Plastic covers 3 mm thick, bowed to a radius of about 1,200 mm, have to be fixed to flat metal plates inside a robot without any screw showing outside. Each fixing point has an M4 thread in the plate, 32 mm behind the cover's inner face, and the formed covers scatter by about 1 mm in depth; a hand may pull at the cover with 100 N. Of the nine in each robot, three join two covers at a right angle instead and use no thread, so one design should serve both, at 2,700 a year.

No visible screw means a bonded joint on the cover and a screw on the plate, which a small angle provides. It is cut by laser from 2 mm aluminium 5052 and folded once, so 2,700 a year need no tool.

The upright is 30 wide and 18 high. Over 30 mm a bow of R 1,200 is only 0.09 mm deep, so a flat face still bonds with a thin, even glue line. A pull of 100 N at half that height makes 0.9 N m on a 30 x 2 section, or 45 MPa.

The foot runs back 44. Its slot is centred 32 behind the glued face and is 4.5 wide and 7.5 long, so the M4 screw can shift 1.5 mm either way and takes up the cover's scatter. Where two covers meet, the foot is simply bonded as well.

The part in CadQuery (millimetres):

```python
"""Tab."""

import cadquery as cq

TAB_T, TAB_W, TAB_H, TAB_HOLE, TAB_L = 2, 30, 18, 32, 44  # fixing tabs, bonded in a fixture
SETTING = 3
CLEAR = {3: 3.4, 4: 4.5, 5: 5.5, 6: 6.6, 8: 9}


def tab_blank():
    return (
        cq.Workplane("YZ")
        .moveTo(-TAB_L, 0)
        .lineTo(-2 * TAB_T, 0)
        .tangentArcPoint((0, 2 * TAB_T), relative=False)
        .lineTo(0, TAB_H)
        .lineTo(-TAB_T, TAB_H)
        .lineTo(-TAB_T, 2 * TAB_T)
        .tangentArcPoint((-2 * TAB_T, TAB_T), relative=False)
        .lineTo(-TAB_L, TAB_T)
        .close()
        .extrude(TAB_W / 2, both=True)
    )


slot = (
    cq.Workplane("XY")
    .center(0, -TAB_HOLE)
    .slot2D(SETTING + CLEAR[4], CLEAR[4], 90)
    .extrude(TAB_T)
)

result = tab_blank().cut(slot)
```
